A sealed transformer shows its oil level through a window in an upright tube on its cover. This float rides on the oil in that tube and carries a stem with an indicator. Heights are from the stem's lower end, with the oil at its normal level.
- Stem: 4 mm round, necked to 2.8 mm between 3 and 7 mm. The float stays on it for good.
- Stem, indicator and nut weigh 10.5 g together.
- The oil, 0.87 g/cm³, stands 48 mm below the stem's end.
- A fixed stop faces down at 24.2 mm. The float meets it after rising 8.2 mm.
- The float hangs through a 32 mm port. Gas from a fault must pass beside it through at least 380 mm², the area of the relief valve's port.
- Mineral oil from -25 to 100 °C, with no service.
- 600 a year.

The float has to carry 10.5 g at a set height and still leave the port open.

**Diameter.** At 22 mm it leaves a ring of 0.785 x (32² - 22²) = 424 mm² in the port, more than the 380 mm² asked.

**Length.** The stop puts the top 16 mm above the stem's end, so 64 mm stand out of the oil. The foam weighs 0.3 g/cm³, or 16.6 g in all. With the load, it must displace 27.1 / 0.87 = 31 cm³, which takes about 82 mm of this diameter. A length of 147 mm puts 83 mm under the surface.

**Material and process.** Hard nitrile foam stands the oil, and its closed cells keep the oil out. It is pressed and blown round the stem in a shut mould that parts along the axis. The foam fills the stem's neck, so the stem can't pull out and needs no other fastening. Both ends are rounded to 4 mm.

The model, in build123d:

```python
"""Float."""

from collections import namedtuple
from math import copysign
from build123d import *

EDGE = 0.5
Thread = namedtuple("Thread", "male d pitch root tip relief", defaults=[False])
MALE = True
UNDERCUT, INNER_UNDERCUT, UNDERCUT_W = {0.7: 0.55, 1: 0.8, 1.5: 1.15, 1.75: 1.3, 2: 1.5, 2.5: 1.8}, 0.25, {1: 2, 1.5: 4, 2: 4}
WINDOW_Z = 197
FLOAT_Z, FLOAT_D, FLOAT_H, FLOAT_SOCKET = -49, 22, 147, 16  # it hangs through the cover, and leaves the port open round it
INDICATOR_H = 36
INDICATOR_Z = WINDOW_Z - INDICATOR_H / 2
STEM_D, STEM_Z, STEM_KEY_D, STEM_KEY_Z = 4, FLOAT_Z + FLOAT_H - FLOAT_SOCKET, 2.8, (3, 7)  # a groove keys the stem in the float
STEM_THREAD = Thread(MALE, STEM_D, 0.7, INDICATOR_Z - STEM_Z - 1, INDICATOR_Z - STEM_Z + 13)


def outline(points, plane=Plane.XZ):
    """A closed outline through (u, v) points; a third number rounds that corner."""
    with BuildSketch(plane) as sketch:
        with BuildLine():
            Polyline(*[p[:2] for p in points], close=True)
        make_face()
        for u, v, radius in [p for p in points if len(p) == 3]:
            fillet(sketch.vertices().sort_by_distance((u, v, 0))[0], radius)
    return sketch.sketch


def full_turns_from(thread):
    return thread.root + copysign(UNDERCUT_W[thread.pitch], thread.tip - thread.root) if thread.relief else thread.root


def threaded(thread):
    """Outline points of a thread from its root to its tip: relief groove or run-out, crest, lead-in."""
    male, d, pitch, root, tip, relief = thread
    r, way = d / 2, copysign(1, tip - root)
    lead, groove = (-UNDERCUT[pitch], -UNDERCUT[pitch]) if male else (EDGE, INNER_UNDERCUT)
    edge = full_turns_from(thread)
    start = [(r + groove, root), (r + groove, edge), (r, edge)] if relief else [(r, root)]
    return [*start, (r, tip - way * abs(lead)), (r + lead, tip)]


def make_float_stem():
    r, key, (low, high) = STEM_D / 2, STEM_KEY_D / 2, STEM_KEY_Z
    with BuildPart() as part:
        revolve(outline([(0, 0), (r, 0), (r, low), (key, low), (key, high), (r, high), *threaded(STEM_THREAD), (0, STEM_THREAD.tip)]), Axis.Z)
    return part.part


stem, r, low = make_float_stem(), FLOAT_D / 2, FLOAT_SOCKET - FLOAT_H
with BuildPart() as part:
    revolve(outline([(0, low), (r, low, 4), (r, FLOAT_SOCKET, 4), (0, FLOAT_SOCKET)]), Axis.Z)
    add(stem, mode=Mode.SUBTRACT)

result = part.part
```
